Two welding hoses trail behind a magnetic carriage. Their drag must go into the body low down and close to the web, so we clamp them under it. You design the lower half of the clamp.

Measure x from the web and z from the body's underside. The bottom plate has M5 threads at x = 60 and 88 and ends at x = 98. The hoses are 18 mm thick and run along the carriage at x = 117 and 149, with their centres at z = 0. A separate upper half closes on yours at z = 0, drawn down by an M5 wing screw that comes from below at x = 133. The hoses must be squeezed firmly but not crushed.

Worst load: 245 N along the hose, the drive's peak pull if a hose snags, all on the outer one. At least 39 mm is free below the body. It sees spatter and knocks. Quantity: 300 a year.

The outer hose pulls 61 mm beyond the nearest fixing screw, so this is a cantilever as well as a clamp. I use a milled bar of 6061, 109 mm long, 20 mm wide and 14 mm deep, bolted flat under the body.

Each groove is cut to the hose's 18 mm diameter but only 8 mm deep. With a matching upper half, 16 mm is left for an 18 mm hose, so the clamp bites by 2 mm and then closes metal to metal, and cannot crush further.

Under a groove 6 mm of metal remains. At the inner groove the 245 N acts on a 32 mm lever: 7840 N mm on a 6 x 20 mm section is 20 MPa, which is low for this alloy. The two M5 heads are sunk into the underside. A plain 5.5 mm hole passes the wing screw.

The model, in FreeCAD:

```python
"""Hose anchor. Both hoses are clamped here, with slack to the torches, so their drag acts 53 mm under the tyres' line and within 149 mm of the web.
It then takes 175 N to unload one of the rollers that carry the weight, which the drive can reach at its peak of 245 N, and 270 N to peel an axle off the web, which it cannot."""

import FreeCAD as App
import Part
from FreeCAD import Vector

Y = Vector(0, 1, 0)
Z = Vector(0, 0, 1)
CLEARANCE = {3: 3.4, 4: 4.5, 5: 5.5, 6: 6.6, 8: 9}
COUNTERBORE = {3: (6, 3.4), 4: (8, 4.4), 5: (9.5, 5.5), 6: (11, 6.5)}
HOSE_D, HOSE_BITE = 18, 1
ANCHOR_X = (52, 161)
ANCHOR_W = 20
ANCHOR_T = 14
ANCHOR_SCREWS = (60, 88)
ANCHOR_HOSES = (117, 149)
ANCHOR_MID = sum(ANCHOR_HOSES) / 2


def rod(d, start, normal, length):
    return Part.makeCylinder(d / 2, length, start, normal)


def counterbored(point, normal, size, depth):
    head, deep = COUNTERBORE[size]
    return rod(head, point, normal, deep).fuse(rod(CLEARANCE[size], point, normal, depth))


def anchor_jaw(x, side):
    """One jaw, above or below z = 0. Each groove is less than half a hose deep, so the wing screw squeezes the hoses."""
    jaw = Part.makeBox(x[1] - x[0], ANCHOR_W, ANCHOR_T, Vector(x[0], -ANCHOR_W / 2, min(0, side * ANCHOR_T)))
    return jaw.cut([rod(HOSE_D, Vector(at, -ANCHOR_W / 2, -side * HOSE_BITE), Y, ANCHOR_W) for at in ANCHOR_HOSES])


part = anchor_jaw(ANCHOR_X, -1)
holes = [counterbored(Vector(x, 0, -ANCHOR_T), Z, 5, ANCHOR_T) for x in ANCHOR_SCREWS]
holes.append(rod(CLEARANCE[5], Vector(ANCHOR_MID, 0, -ANCHOR_T), Z, ANCHOR_T))

result = part.cut(holes).removeSplitter()
Part.show(result)
```
